On a boat's sensor turret, this ring joins the base to the turning head and holds eight fixed cameras. Heights are from its seat on the base.

- Base: spigot 134 mm across, rising from -4.5 mm to the seat, with an O-ring; four M3 screws from below and a 3 mm dowel, all on a 63 mm radius.
- Windows: eight at 45°, centred 64 mm out and 15.8 mm up, looking 20° up; bezels M20 × 0.75 with a 24 mm flange.
- Cameras: rise 3 mm above the 16.5 mm level, between radii 44 and 56; their carrier needs eight M3 threads on a 48 mm radius.
- Pan drive: hangs at 16.5 mm from six M3 on a 30 mm radius, with a 2.5 mm dowel among them, centred in a 52 mm bore, and loads it with 15 N m.
- Pan seal: 52 mm outside, 4 mm high, top at 27.5 mm.
- Turntable above: 107 mm disc, underside at 29 mm; 118 mm rim, underside at 31 mm.

Jets of salt water get under the rim and must drain, away from the -y and +x sides. 100 a year.

Nearly every interface is round and shares one axis, so the collar is turned from 6061-T6. The windows are then cut on an angle plate.

The outside is a 20° cone, so each bezel seats square on its own camera's axis. The 6 mm wall takes the bezel's recess and thread. The crest ends 0.8 mm under the turntable's rim, which shields the gap.

A deck ties the wall to the pan drive. The seal stands on a boss 57 mm across. From there the deck falls 1.5 mm to a gutter, so water runs away from the lip. Four scuppers of 8 by 3.2 mm, level with the gutter, pass between the windows on the +y and -x sides.

The deck is 7.8 mm thick at the gutter, for blind M3 threads that must not leak. Over each camera a 5.8 mm pocket clears the lens holder and leaves 2 mm of metal.

CAD program (FreeCAD, mm):

```python
"""Collar. Origin on the shoulder that sits on the base; heights in the constants are from the turret's foot, 102.5 lower. The pan seal stands on a boss, above a deck that drains outward."""

import math
import FreeCAD as App
import Part
from FreeCAD import Vector

LEAD = 0.4  # lead-in chamfer
DOWEL, PIN = 3, 2.5  # ISO 2338
GROOVE = {1: (1.3, 0.78), 1.2: (1.6, 0.95), 1.5: (2, 1.15)}  # cord: groove width, gland depth
PITCH = {1.6: 0.35, 2: 0.4, 2.5: 0.45, 3: 0.5, 4: 0.7, 6: 1}
FINE = 0.75  # pitch of the bezels' thread
SHELL_SCREW_R = 63
BASE_R, SEAM_Z, SEAM_GAP = 70, 98, 0.2
RIM_R = 67
RIM_BORE_R = 60
RIM_TOP = 102.5
COLLAR_SCREW_ANGLES, COLLAR_DOWEL_ANGLE = (33, 147, 213, 327), 112.5
CONE_Z, COLLAR_TOP, CREST, LEAN = 102, 132.7, 0.8, 20
WINDOWS, WINDOW_Z = 8, 118.3
BEZEL_R = 12
BEZEL_SEAT = 2.2
BEZEL_THREAD = 20
COLLAR_WALL = 6
WINDOW_DEPTH = 11
WELL_R, WELL_Z, DECK_Z, DECK_BORE_R = 54.5, 130, 119, 26
SEAL_BOSS_R, CROWN_Z, GUTTER_R, GUTTER_Z = 28.5, 128.3, 46, 126.8  # the deck falls from the seal's boss to a gutter
SCUPPER, SCUPPER_OFFSET, SCUPPER_END, SCUPPER_SIDES = (8, 3.2), 22, 44, (90, 180)
DECK_POCKET, DECK_POCKET_ARC = (40, 56, 5.8), 8.5  # over each camera
SLOPE = math.tan(math.radians(LEAN))
WINDOW_R = BASE_R - (WINDOW_Z - CONE_Z) * SLOPE
STANDOFF_R = 48
STANDOFF_ANGLES, RING_SCREW_ANGLES = (22.5, 157.5, 202.5, 337.5), (67.5, 112.5, 247.5, 292.5)
HOUSING_SCREW_R = 30
ORIGIN, UP = Vector(0, 0, 0), Vector(0, 0, 1)


def polar(radius, angles):
    return [(radius * math.cos(math.radians(a)), radius * math.sin(math.radians(a))) for a in angles]


def around(count):
    return [360 / count * k for k in range(count)]


def level(z, points):
    """Places at height z, to bore upward from."""
    return [(Vector(x, y, z), UP) for x, y in points]


def section(points, datum=0):
    """A half section to revolve about Z. A point is (radius, height), with or without a chamfer."""
    outline = []
    for k, (r, z, *edge) in enumerate(points):
        corner = Vector(r, 0, z - datum)
        if edge:
            for near in (points[k - 1], points[(k + 1) % len(points)]):
                along = Vector(near[0], 0, near[1] - datum) - corner
                along.normalize()
                outline.append(corner + along * edge[0])
        else:
            outline.append(corner)
    return Part.Face(Part.makePolygon(outline + outline[:1]))


def bore(shape, places, d, depth):
    return shape.cut([Part.makeCylinder(d / 2, depth, at, into) for at, into in places])


def tap_drill_depth(d, depth):
    return depth + 2.5 * PITCH[d]


def tapped(shape, places, d, depth):
    """A blind thread, with the drilled run-out under it."""
    shape = bore(shape, places, d, depth)
    return bore(shape, places, d - PITCH[d], tap_drill_depth(d, depth))


def window_place(angle, depth=0):
    """On the axis of a collar window, so far under the cone's surface, facing inward."""
    out = Vector(1, 0, SLOPE)
    out.normalize()
    at = Vector(WINDOW_R, 0, WINDOW_Z - RIM_TOP) - out * depth
    turn = App.Rotation(UP, angle)
    return turn.multVec(at), turn.multVec(out * -1)


def slot_arc(middle, width, start, end, z):
    """A slot along an arc about Z, with round ends."""
    def at(radius, angle):
        x, y = polar(radius, [angle])[0]
        return Vector(x, y, z)

    def tip(angle, side):
        x, y = polar(width / 2, [angle + side])[0]
        return at(middle, angle) + Vector(x, y, 0)

    low, high, half = middle - width / 2, middle + width / 2, (start + end) / 2
    arcs = [
        Part.Arc(at(high, start), at(high, half), at(high, end)),
        Part.Arc(at(high, end), tip(end, 90), at(low, end)),
        Part.Arc(at(low, end), at(low, half), at(low, start)),
        Part.Arc(at(low, start), tip(start, -90), at(high, start)),
    ]
    return Part.Face(Part.Wire([arc.toShape() for arc in arcs]))


def slot_overall(length, height, x, y, z):
    """A level slot with round ends, facing along X."""
    h, s = height / 2, length / 2 - height / 2
    a, b = Vector(x, y - s, z - h), Vector(x, y + s, z - h)
    c, d = Vector(x, y + s, z + h), Vector(x, y - s, z + h)
    edges = [
        Part.LineSegment(a, b),
        Part.Arc(b, Vector(x, y + s + h, z), c),
        Part.LineSegment(c, d),
        Part.Arc(d, Vector(x, y - s - h, z), a),
    ]
    return Part.Face(Part.Wire([edge.toShape() for edge in edges]))


def inner(z):
    return BASE_R - COLLAR_WALL * math.hypot(1, SLOPE) - (z - CONE_Z) * SLOPE


knee = CONE_Z + (inner(CONE_Z) - RIM_BORE_R) / SLOPE
crest = BASE_R - (COLLAR_TOP - CONE_Z) * SLOPE
collar = section([(RIM_R, SEAM_Z + SEAM_GAP, 0.6), (BASE_R, SEAM_Z + SEAM_GAP, 0.2), (BASE_R, CONE_Z),
                  (crest, COLLAR_TOP), (crest - CREST, COLLAR_TOP), (WELL_R, WELL_Z),
                  (DECK_BORE_R, WELL_Z, LEAD), (DECK_BORE_R, DECK_Z, LEAD), (inner(DECK_Z), DECK_Z), (RIM_BORE_R, knee),
                  (RIM_BORE_R, RIM_TOP, LEAD), (RIM_R, RIM_TOP)], RIM_TOP).revolve(ORIGIN, UP, 360)

# The well around the seal's boss, turned so that its seam lies in a scupper
well = section([(WELL_R, WELL_Z), (WELL_R, GUTTER_Z), (GUTTER_R, GUTTER_Z),
                (SEAL_BOSS_R, CROWN_Z), (SEAL_BOSS_R, WELL_Z)], RIM_TOP).revolve(ORIGIN, UP, 360)
collar = collar.cut(well.rotated(ORIGIN, UP, math.degrees(math.acos(SCUPPER_OFFSET / WELL_R))))

proud = 1  # the window cutters start clear of the cone
windows = [window_place(a, -proud) for a in around(WINDOWS)]
collar = bore(collar, windows, 2 * BEZEL_R + 0.2, proud + BEZEL_SEAT)
collar = bore(collar, windows, BEZEL_THREAD + 2 * GROOVE[1][0], proud + BEZEL_SEAT + GROOVE[1][1])
collar = bore(collar, windows, BEZEL_THREAD, proud + WINDOW_DEPTH - 1.5)
collar = bore(collar, windows, BEZEL_THREAD - FINE, proud + WINDOW_DEPTH)

# Under the deck: a pocket over each camera, and the screws of pan housing and camera carrier
middle, width = (DECK_POCKET[0] + DECK_POCKET[1]) / 2, DECK_POCKET[1] - DECK_POCKET[0]
collar = collar.cut([
    slot_arc(middle, width, angle - DECK_POCKET_ARC, angle + DECK_POCKET_ARC, DECK_Z - RIM_TOP).extrude(UP * DECK_POCKET[2])
    for angle in around(WINDOWS)
])
screws = level(DECK_Z - RIM_TOP,
               polar(HOUSING_SCREW_R, around(6)) + polar(STANDOFF_R, STANDOFF_ANGLES + RING_SCREW_ANGLES))
collar = bore(collar, screws, 3, 5.75)
collar = bore(collar, screws, 3 - PITCH[3], 6.5)
collar = bore(collar, level(DECK_Z - RIM_TOP, polar(HOUSING_SCREW_R, [90])), PIN + 0.1, 4)
collar = tapped(collar, level(0, polar(SHELL_SCREW_R, COLLAR_SCREW_ANGLES)), 3, 5.8)
collar = bore(collar, level(0, polar(SHELL_SCREW_R, [COLLAR_DOWEL_ANGLE])), DOWEL + 0.1, 4)

scuppers = []
for side in SCUPPER_SIDES:  # level with the gutter
    for hand in (1, -1):
        slot = slot_overall(*SCUPPER, SCUPPER_END, hand * SCUPPER_OFFSET, GUTTER_Z + SCUPPER[1] / 2 - RIM_TOP)
        scuppers.append(slot.extrude(Vector(BASE_R - SCUPPER_END, 0, 0)).rotated(ORIGIN, UP, side))
collar = collar.cut(scuppers)

result = collar.removeSplitter()
Part.show(result)
```
